In a part store, a turntable full of steel blanks and a lift stand next to each other on a thin sheet table, and this cross member under the table supports one edge of both. It fits between two side rails 600 mm apart, with its top face level with theirs; measured from its left end, M6 screws come down through the table at 180.6 and 350.6 mm for the turntable and at 418 and 462 mm for the lift. The units' bodies hang down 45 mm in front of its centreline and 35 mm behind it. A turntable loaded on one side puts up to 1.9 kN on its two screws, the lift about 130 N; 40 a year.

The rail is a short beam that carries nearly all its load at the turntable's two screws, half at each. Treated as free at its ends, it sees about 220 N m at the 350.6 mm screw. A 40 x 40 x 3 tube in S235 has a section modulus of 4.9 cm³, less at the screw hole, so the stress is about 50 MPa. Welded ends lower it further.

At 40 mm the tube also stays clear of both hanging bodies: 25 mm in front and 15 mm behind. It is sawn square to 600 mm and needs no fitting at the ends.

All four screws pull on the top wall, which is too thin for M6 threads that carry load. The wall gets 9 mm holes for rivet nuts, countersunk 1.5 mm so that the table rests on the tube and not on the nuts. One row serves both units, which keeps them in line with each other.

CAD program (CadQuery, mm):

```python
"""Middle rail, drawn on end: z runs from its left end to its right, and +y is its top."""

import math
import cadquery as cq

TUBE = 200
FACING = 4.5
RESIN_T = 1.5
X_STRIP_T = 10
X_SEAT_Y = -TUBE / 2 - RESIN_T - X_STRIP_T
RAIL_25 = dict(w=23, h=22, waist=16.6, hole=7, head=11, sink=9, top=36, gap=5.5, width=70, body=47, flange=14, length=84, steel=58, pitch=(45, 57), thread=8, deep=14)
RAIL_20 = dict(w=20, h=17.5, waist=14.6, hole=6, head=9.5, sink=8.5, top=30, gap=4.6, width=44, body=44, flange=8, length=77.5, steel=50.5, pitch=(36, 32), thread=5, deep=6)
BAR, BAR_WALL, BAR_R = 40, 3, 4.5  # square tube: width, wall and corner radius
CARRIAGE_X = -55
WALL = 20
CAVITY = 147
BACK_Y = X_SEAT_Y - RAIL_25["top"]
FRONT_Y = BACK_Y - WALL - CAVITY
BLOCK_BED = 3
RAM = 80
Z_STRIP_T = 14 - FACING
Z_SEAT_Y = FRONT_Y - WALL + BLOCK_BED - RAIL_20["top"]
RAM_Y = Z_SEAT_Y - Z_STRIP_T - RAM / 2
SWIVEL_U = -15
TOOL_X = CARRIAGE_X + SWIVEL_U
STATION_X = -210
STATION_Y = -460
STATION_W = 680
NEST_R = 230
INDEXER_GAUGE, LIFT_GAUGE = 170, 130  # indexer and lift stand on three rails, and share the middle one
PALLET_AHEAD = (INDEXER_GAUGE + LIFT_GAUGE) / 2
NEST_TURN = math.asin(PALLET_AHEAD / NEST_R)
PALLET_X, PALLET_Y = TOOL_X - NEST_R * math.cos(NEST_TURN), RAM_Y - PALLET_AHEAD
INDEXER_PITCH = (INDEXER_GAUGE, INDEXER_GAUGE)
LIFT_PITCH = (44, LIFT_GAUGE)
RIVET_NUT, RIVET_SINK = {5: (7, 11), 6: (9, 13), 10: (13, 21)}, 1.5  # hole and length of the countersunk rivet nuts
RIGHT = (1, 0, 0)
REAR = (0, 1, 0)


def grid(pitch, at=(0, 0)):
    return [(at[0] + i * pitch[0] / 2, at[1] + j * pitch[1] / 2) for i in (-1, 1) for j in (-1, 1)]


def shifted(points, x, y=0):
    return [(px + x, py + y) for px, py in points]


def square_bar(length, holes=(), thread=6):
    """Square tube along z, with holes for rivet nuts in its +y wall at the given heights."""
    bore = BAR - 2 * BAR_WALL
    inside = cq.Workplane("XY").rect(bore, bore).extrude(length).edges("|Z").fillet(BAR_R - BAR_WALL)
    bar = cq.Workplane("XY").rect(BAR, BAR).extrude(length).edges("|Z").fillet(BAR_R).cut(inside)
    if not holes:
        return bar
    d = RIVET_NUT[thread][0]
    return (
        bar.copyWorkplane(cq.Workplane(cq.Plane(origin=(0, BAR / 2, 0), xDir=RIGHT, normal=REAR)))
        .pushPoints([(0, -z) for z in holes])
        .cskHole(d, d + 2 * RIVET_SINK, 90, depth=BAR_WALL)
    )


INDEXER_AT, LIFT_AT = shifted([(PALLET_X, PALLET_Y), (TOOL_X, RAM_Y)], -STATION_X, -STATION_Y)
UNIT_RAILS_Y = (INDEXER_AT[1] - INDEXER_GAUGE / 2, INDEXER_AT[1] + INDEXER_GAUGE / 2, LIFT_AT[1] + LIFT_GAUGE / 2)
UNIT_HOLES = grid(INDEXER_PITCH, INDEXER_AT) + grid(LIFT_PITCH, LIFT_AT)
k = 1

result = square_bar(STATION_W - 2 * BAR, [STATION_W / 2 - BAR + x for x, y in UNIT_HOLES if y == UNIT_RAILS_Y[k]])
```
